A magnetic ring tells a robot joint's drive where its rotor stands. This part holds the ring on the end of the rotor shaft, at 3,000 rpm. Distances run rearward from the shaft's end face.
- Shaft: 30.01 outside, 22 bore, with three M2 threads on a 26 circle, 120° apart, 4 deep. A tube 21 across runs through it at another speed.
- Magnet ring: 41 inside, 56 outside, 1.5 thick, bonded. Its rear face must stand at 3.2, which is 0.4 from a read chip, and it must run true to the shaft.
- Fixed wall around the shaft: 37 bore up to −0.7, then a recess 59 across.
- A fixed circuit board with a 34 hole starts at 4.5. Screw heads may reach into that hole.
- The part has to come off from the rear with a hand tool whenever the brake is serviced. 1,000 a year.

The ring reads true only if it is centred on the shaft, and the screws can't do that. A short collar therefore cups the shaft's outside: 30.04 bore, 2 long and 34 across, which turns inside the fixed 37 bore with 1.5 all round.

Behind it a 56 disc, 1.7 thick, backs the whole magnet ring and puts its rear face at 1.7 + 1.5 = 3.2. The disc's front lies on the shaft's end, 0.7 clear of the fixed wall. A 40.94 pilot centres the ring with 0.06 for the bond. It ends at 2.8, below the ring's face, so it can't touch the chip.

Three 2.4 holes take M2 screws from the rear, with their heads inside the board's 34 hole. The 22 bore matches the shaft's and clears the tube.

It is turned from 6061, which is light and doesn't disturb the ring's field. The shaft pilot is cut first and the ring's seat follows from it.

The model, in build123d:

```python
"""Motor ring carrier."""

import math
from build123d import *

RING_L = 18.5
BRIM_L = 3
PLATE_L = 4.2
HOUSING_L = 34.5
BAND_L = 7.5
Z_RING = 18
Z_BRIM = Z_RING + RING_L
Z_PLATE = Z_BRIM + BRIM_L
Z_HOUSING = Z_PLATE + PLATE_L
Z_BAND = Z_HOUSING + HOUSING_L
Z_COVER = Z_BAND + BAND_L
SEAM = 0.3
EDGE = 0.2
CLEAR = {2: 2.4, 2.5: 2.9, 3: 3.4, 4: 4.5}
SLIP, BOND, TIGHT = 0.03, 0.06, 0.01  # play of a pilot, play of a bonded seat, grip of a bearing's journal
REAR_BEARING = (30, 42, 7)
Z_SHAFT = 19.5
SHAFT_L = 65.7
SHAFT_BORE = 22
MAGNET_BORE = 41
MAGNET_D = 56
MAGNET_T = 1.5
READ_GAP = 0.4
CHIP_T = 0.9
CARRIER_SCREW_R, CARRIER_SCREWS, CARRIER_T = 13, (60, 180, 300), 2.8
STANDOFF_L = 4
Z_ENCODER = Z_COVER + STANDOFF_L
Z_MOTOR_RING = Z_ENCODER - CHIP_T - READ_GAP - MAGNET_T
REAR_JOURNAL = REAR_BEARING[0] + TIGHT
RING_SEAT = Z_MOTOR_RING - Z_SHAFT - SHAFT_L
MOTOR_CARRIER_SECTION = (  # z = 0 on the shaft's end
    [(34, -2, EDGE), (34, 0), (MAGNET_D, 0, EDGE), (MAGNET_D, RING_SEAT), (MAGNET_BORE - BOND, RING_SEAT), (MAGNET_BORE - BOND, CARRIER_T, SEAM)],
    [(REAR_JOURNAL + SLIP, -2, SEAM), (REAR_JOURNAL + SLIP, 0), (SHAFT_BORE, 0), (SHAFT_BORE, CARRIER_T, EDGE)])


def polar(r, angle):
    return r * math.cos(math.radians(angle)), r * math.sin(math.radians(angle))


def spots(r, angles, z=0):
    """Places on a circle, each with its x pointing outward."""
    return [Pos(*polar(r, a), z) * Rot(0, 0, a) for a in angles]


def contours(section):
    """The outside and inside of a turned section as (radius, z), front to rear, with the chamfers cut."""
    outside, inside = section
    loop = [*outside, *reversed(inside)]
    corners = []
    for k, (d, z, *chamfered) in enumerate(loop):
        here = Vector(d / 2, z)
        beside = [Vector(n[0] / 2, n[1]) for n in (loop[k - 1], loop[(k + 1) % len(loop)])]
        ends = [here + (n - here).normalized() * chamfered[0] for n in beside] if chamfered else [here]
        corners.append([(round(p.X, 4), round(p.Y, 4)) for p in ends])
    return sum(corners[:len(outside)], []), sum(corners[len(outside):], [])[::-1]


def half(section):
    """The sketch that is revolved."""
    outside, inside = contours(section)
    with BuildSketch(Plane.XZ) as sketch:
        Polygon(*outside, *reversed(inside), align=None)
    return sketch.sketch


with BuildPart() as carrier:
    revolve(half(MOTOR_CARRIER_SECTION), Axis.Z)
    with Locations(spots(CARRIER_SCREW_R, CARRIER_SCREWS)):
        Hole(CLEAR[2] / 2)

result = carrier.part
```
